- Thumbscrew that clamps and frees the dose setting of a hand dispenser.
- Its underside turns on the inner edge of a disc spring, 8 mm across with a 3.2 mm bore.
- It draws on an M3 nut, 3.5 mm long, whose far face is 9.85 mm below the knob's underside when tight. Glass stands close behind, so no thread may reach past that face.
- Fingers tighten it to about 0.15 Nm, which gives some 180 N of clamp. Half a turn frees the setting.
- Used with wet gloves, many times a day, at 15 to 40 °C.
- 10,000 a year.

Fingers need a plastic grip, but 180 N on an M3 thread needs steel. So black PP is moulded over the hexagon head of a standard stainless M3 x 16 screw; the hexagon passes on the torque.

The screw must end level with the nut's far face, 9.85 mm below the knob. Its head therefore sits 16 - 9.85 = 6.15 mm up inside the plastic. The knob is 13.5 mm high, and a dimple in its end, 5.5 mm wide and 4 mm deep, thins the solid top and still leaves about 1.3 mm over the head.

It is 10 mm across at the foot and 8.5 mm at the end, a taper that also frees it from the mould. At 10 mm, 0.15 Nm takes 30 N at the rim, so the grip must not slip: twelve flutes, 0.25 to 0.3 mm deep, follow the taper. They start 2 mm up, which leaves the foot a full round face on the disc spring.

The model, in CadQuery:

```python
"""Knob."""

from math import cos, radians, tan
import cadquery as cq

CORE_DRAFT = 0.5
LEAN = tan(radians(CORE_DRAFT))
SCREW_D, SCREW_L, M3_AF, M3_HEAD_H = 3, 16, 5.5, 2
WASHER_FITTED = 0.45
SLEEVE_BORE = 36.6
KNOB_Z = 11
TRACK_R = 20.7
POINTER_T = 3
KNOB_D, KNOB_END_D, KNOB_H, DIMPLE_D, DIMPLE_DEPTH = 10, 8.5, 13.5, 5.5, 4
FLUTES = 12
STOP_T = 3.9
STOP_R = SLEEVE_BORE / 2 - KNOB_Z * LEAN
SCREW_HEAD_Z = SCREW_L - WASHER_FITTED - POINTER_T - (TRACK_R - STOP_R) - STOP_T


def make_knob_screw():
    head = cq.Workplane("XY").polygon(6, M3_AF / cos(radians(30))).extrude(M3_HEAD_H)
    shank = cq.Workplane("XY").circle(SCREW_D / 2).extrude(-SCREW_L)
    return head.union(shank)


r, end = KNOB_D / 2, KNOB_END_D / 2
profile = (
    cq.Sketch()
    .polygon([
        (0, 0),
        (r, 0),
        (end, KNOB_H),
        (DIMPLE_D / 2, KNOB_H),
        (DIMPLE_D / 2 - 0.3, KNOB_H - DIMPLE_DEPTH),
        (0, KNOB_H - DIMPLE_DEPTH),
        (0, 0),
    ])
    .vertices(cq.selectors.NearestToPointSelector((end, KNOB_H, 0)))
    .fillet(0.7)
    .reset()
    .vertices(cq.selectors.NearestToPointSelector((DIMPLE_D / 2, KNOB_H, 0)))
    .fillet(0.5)
    .reset()
    .vertices(cq.selectors.NearestToPointSelector((DIMPLE_D / 2 - 0.3, KNOB_H - DIMPLE_DEPTH, 0)))
    .fillet(0.8)
    .reset()
)
knob = cq.Workplane("XZ").placeSketch(profile).revolve(360, (0, 0, 0), (0, 1, 0))

# fine flutes for the fingers
flute = (
    cq.Workplane("XY")
    .circle(0.7)
    .extrude(KNOB_H)
    .rotate((0, 0, 0), (0, 1, 0), -3)
    .translate((0, 0, 2))
)
flutes = (
    cq.Workplane("XY")
    .polarArray(r + 0.3, 0, 360, FLUTES)
    .eachpoint(lambda loc: flute.val().moved(loc))
)
knob = knob.cut(flutes)
knob = knob.cut(make_knob_screw().translate((0, 0, SCREW_HEAD_Z)))

result = knob
```
